The work table of a dispensing machine stands above a machined deck on four of these.

- Deck to table underside: 73 mm. The four stand at the corners of a 350 x 280 mm rectangle.
- At each corner an M6 screw comes down through the table and into the deck, on the part's axis, and clamps the stack with about 4 kN.
- The table weighs 6.7 kg and carries 5 kg of work. If all of it bears on one corner, that is 115 N.
- The table has to lie parallel to the deck, since the needle works close above it.
- Drips of epoxy are wiped off with solvent.
- Needed: 600 a year.

The screw's 4 kN far outweighs the 115 N of table and work, so the post is a clamped spacer, and what counts is its length and its end faces. Round 6061 bar, 24 mm across, gives a seat of about 418 mm² at each end, or 10 MPa under the screw. The seat is also wide enough to stand square before the screw is tight.

The outside stays as the bar comes. Only the ends are faced, to 73 mm, because any difference between the four would tilt or bend the table.

A 6.6 mm hole clears the M6 screw. It is eleven diameters deep, so it is drilled from both ends and a wandering drill cannot foul the screw. Black anodising gives a surface that wipes clean.

The part in build123d (millimetres):

```python
"""Table post."""

from build123d import *

TUBE = 50
BEARER_Z = 735
PAD_T = 10
DECK_T = 20
DECK = BEARER_Z + TUBE / 2 + PAD_T + DECK_T  # it rests on eight pads, which are milled to one plane in the welded frame
TABLE_T = 20
TABLE_TOP = 883
POST_D = 24
TABLE_POST_H = TABLE_TOP - TABLE_T - DECK
CUT = Mode.SUBTRACT
CLEARANCE = {3: 3.4, 4: 4.5, 5: 5.5, 6: 6.6, 10: 10.5}


def barrel(d, z, mode=Mode.ADD):
    """A cylinder on the z axis, between two z."""
    with Locations((0, 0, sum(z) / 2)):
        Cylinder(d / 2, abs(z[1] - z[0]), mode=mode)


def spacer(height):
    barrel(POST_D, (0, height))
    barrel(CLEARANCE[6], (0, height), CUT)


with BuildPart() as part:
    spacer(TABLE_POST_H)

result = part.part
```
